In a 400 V servo motor, copper coils wound with 0.83 mm wire lie in twelve slots of a steel core and must be insulated from it. Each slot lies between two teeth 10 mm wide and 30° apart. Measured along a tooth from the core's axis, the slot runs from 42.5 mm, behind the tooth's shoe, to 53 mm at the bottom, with 0.5 mm corners and a mouth 3 mm wide. The core is 50 mm long. Plastic insulators 10 mm wide stand on both ends of every tooth and are to be located by the liners. The winding needle enters through the mouth, and a wedge later closes it from inside, resting on the backs of the shoes. The winding may reach 155 °C, and every bit of slot area is wanted for copper. That makes 144,000 liners a year.

Polyester laminate of class F, 0.25 mm thick, stands the 155 °C and takes little of the slot. It comes on a reel, so each liner is one strip, creased to the shape of the slot and cut off.

The strip follows the whole wall: back of one shoe, tooth flank, bottom, the other flank, back of the other shoe. It has no seam, so there is no joint through which a wire could reach the steel. It is open only at the 3 mm mouth, for the needle. The parts behind the shoes are 4.8 mm wide and give the wedge something insulated to rest on.

The outer bends have the slot's 0.5 mm radius, so the liner lies against the steel. At 56 mm it stands 3 mm out of each end of the core. Those ends lap the flanks of the insulators and hold them in place while the coil is wound.

CAD program (FreeCAD, mm):

```python
"""Slot liner. It lines the whole slot, without a seam, and is open only at the mouth."""

import math
import FreeCAD as App
import Part
from FreeCAD import Vector

TEETH = 12
SHEETS = 100
SHEET_T = 0.5
STACK_L = SHEETS * SHEET_T
SHOE_BACK = 42.5
SLOT_BOTTOM = 53
TOOTH_W = 10
SLOT_MOUTH = 3
SLOT_CORNER_R = 0.5
LINER_T, LINER_L = 0.25, STACK_L + 6  # the liner laps 3 over each insulator


def polar(r, angle):
    return r * math.cos(math.radians(angle)), r * math.sin(math.radians(angle))


def turned(point, angle):
    c, s = polar(1, angle)
    return point[0] * c - point[1] * s, point[0] * s + point[1] * c


def slot_side(x, gap):
    """The point at x along the first tooth that lies on the side of a gap in the middle of the slot."""
    return x, (x * math.sin(math.pi / TEETH) - gap / 2) / math.cos(math.pi / TEETH)


def other_side(points):
    """The same points on the far side of the slot, in the opposite order."""
    return [turned((x, -y), 360 / TEETH) for x, y in points[::-1]]


def slot_wall(inset=0):
    """The wall of the slot between the first two teeth, from the tip of one shoe round to the other."""
    shoe, flank, bottom = SHOE_BACK + inset, TOOTH_W / 2 + inset, SLOT_BOTTOM - inset
    side = [(shoe, slot_side(SHOE_BACK, SLOT_MOUTH)[1]), (shoe, flank), (bottom, flank)]
    return [*side, slot_side(bottom, 0), *other_side(side)]


outer, inner = slot_wall(), slot_wall(LINER_T)
channel = [Vector(x, y, -LINER_L / 2) for x, y in outer[::-1] + inner]
liner = Part.Face(Part.makePolygon(channel + channel[:1])).extrude(Vector(0, 0, LINER_L))
for wall, radius in ((inner, SLOT_CORNER_R - LINER_T), (outer, SLOT_CORNER_R)):
    corners = [
        min(liner.Edges, key=lambda e: e.CenterOfMass.distanceToPoint(Vector(x, y, 0)))
        for x, y in wall[1:-1]
    ]
    liner = liner.makeFillet(radius, corners)

result = liner
Part.show(result)
```
